Fitters fill an actuator with oil through a hole in its top and close it with this plug. Above the oil stands air at up to 15 bar, and it stays there when the machine's air is off. So the plug must also release that pressure safely, long before it can fly out.

The housing's top face is the datum. The hole is threaded M10 x 1 right through the wall, which is at least 12.2 mm thick there. Around it lies a recess, 14.4 mm across and 1.55 deep, for an O-ring of 10 x 2 mm. A chain runs past 14.8 mm below the face and must not be touched. Above the face there is 10 mm of room. The plug gets opened with an ordinary spanner at each service, in a hall at -5 to 60 °C, for the life of the machine. 800 are needed a year.

Venting early is what shapes this plug. A 4 mm bore runs up from the tip, and a 1.5 mm cross hole leads from it into a neck just under the head, inside the O-ring. Closed, the head presses on the ring and nothing escapes. The ring stands 0.45 mm out of its recess, so one turn, 1 mm, lifts the head off it and the air blows out sideways, while nearly ten turns of thread still hold: from the recess's floor, 1.55 mm down, to the shank's chamfer, then 11.3 mm down.

The force is small: 1.5 N/mm² on the 14 mm ring is 230 N.

The shank is 13 mm long, which gives that thread and stays 1.8 mm short of the chain. I turn it from 19 mm hexagon bar in free-cutting steel and nickel plate it. The hexagon fits a standard spanner and covers the recess, and the head is 6 mm high.

The model, in OpenSCAD:

```openscad
// Oil plug. Undone by one turn, it lets the air above the oil out under its head while nearly ten turns still hold.

$fn = 96;
eps = 0.01;

M10_FINE = [10, 1, 9];
DRILL_POINT = 140;
PLUG_AF = 19;
PLUG_HEAD = 6;
PLUG_L = 13;
PLUG_NECK_D = 8.6;
PLUG_NECK_L = 2.5;
PLUG_BORE = 4;
PLUG_VENT_D = 1.5;

function low_edge(d, z, size) = [[d - 2 * size, z], [d, z + size]];

PLUG_SHANK = [
    each low_edge(M10_FINE[0], -PLUG_L, 0.7),
    [M10_FINE[0], -PLUG_NECK_L],
    [PLUG_NECK_D, -PLUG_NECK_L],
    [PLUG_NECK_D, 0]
];

// A solid of revolution from [diameter, z] points.
module revolved(section) {
    rotate_extrude()
        polygon([for (p = section) [p[0] / 2, p[1]]]);
}

module hexagon(across_flats) {
    circle(d = across_flats / cos(30), $fn = 6);
}

// The 30 degree chamfer on the corners of a hexagon whose top is at z.
function hex_crown(across_flats, z) =
    let (face_d = across_flats - 0.5, corner_d = across_flats * 1.2)
    [[corner_d, z - (corner_d - face_d) / 2 * tan(30)], [face_d, z]];

function point_length(d, point = DRILL_POINT) = d / 2 / tan(point / 2);

// A blind hole with its drill point, down from z = 0.
module drilled(d, depth, point = DRILL_POINT) {
    revolved([[0, -depth - point_length(d, point)], [d, -depth], [d, eps], [0, eps]]);
}

crown = hex_crown(PLUG_AF, PLUG_HEAD);

module plug() {
    difference() {
        intersection() {
            translate([0, 0, -PLUG_L])
                linear_extrude(PLUG_L + PLUG_HEAD)
                    hexagon(PLUG_AF);
            revolved([
                [0, -PLUG_L],
                each PLUG_SHANK,
                [crown[0][0], 0],
                each crown,
                [0, PLUG_HEAD]
            ]);
        }
        translate([0, 0, -PLUG_L])
            rotate([180, 0, 0])
                drilled(PLUG_BORE, PLUG_L);
        translate([0, -PLUG_NECK_D / 2 - eps, -PLUG_NECK_L / 2])
            rotate([-90, 0, 0])
                cylinder(d = PLUG_VENT_D, h = PLUG_NECK_D / 2 + eps);
    }
}

plug();
```
